The gas spring that lifts a centrifuge's lid is pinned at each end to one of these lugs, one standing on the base's 6.35 mm steel floor and one hanging under the lid's 4.76 mm steel plate. The pin's axis lies 14 mm from the mounting face, and the 8 mm pin has 26 mm between head and clip, of which the spring's eye takes 12.7 mm. With the lid shut the spring pushes with 540 N square to the face, while at the lid's end it pushes with about 450 N at 57° from square once the lid is open; the place is dry apart from stray splashes, and 4,000 are needed a year.

One shape serves both ends, so the harder case sets it: the lid's end with the lid open. There the sideways part of the push is 450 x sin 57° = 377 N, which tips the lug with 377 x 14 mm = 5.3 Nm. The other part, 245 N, presses the foot down. With a foot 52 mm long it resists with 245 x 26 mm = 6.4 Nm, so the foot does not lift at its ends. The spring's eye sits 13 mm to one side, and the screws hold the lug against that tipping.

The lug is laser-cut from 12.7 mm S235 plate, then reamed, tapped and zinc-plated. That thickness and the spring's eye leave 0.6 mm of play on the pin. The foot is 9 mm high, which gives its two M6 threads a length of one and a half diameters. The upright is 16 mm wide and leaves 4 mm of steel round the pin, which bears on it with an average of 540 / (8 x 12.7) = 5.3 MPa.

The model, in CadQuery:

```python
"""Strut lug."""

import cadquery as cq

SLAB = 12.7
PIN_D = 8
LUG_EYE = 14
LUG_HOLES = (-17, 17)

lug = (
    cq.Workplane("XZ")
    .workplane(offset=-SLAB / 2)
    .moveTo(-26, 0)
    .lineTo(26, 0)
    .lineTo(26, 7)
    .tangentArcPoint((24, 9), relative=False)
    .lineTo(10, 9)
    .tangentArcPoint((8, 11), relative=False)
    .lineTo(8, LUG_EYE + 0.1)
    .tangentArcPoint((0.1, LUG_EYE + 8), relative=False)
    .lineTo(-0.1, LUG_EYE + 8)
    .tangentArcPoint((-8, LUG_EYE + 0.1), relative=False)
    .lineTo(-8, 11)
    .tangentArcPoint((-10, 9), relative=False)
    .lineTo(-24, 9)
    .tangentArcPoint((-26, 7), relative=False)
    .close()
    .moveTo(0, LUG_EYE)
    .circle(PIN_D / 2)
    .extrude(SLAB)
    .faces("<Z")
    .workplane(origin=(0, 0, 0))
    .pushPoints([(a, 0) for a in LUG_HOLES])
    .hole(6)
)

result = lug
```
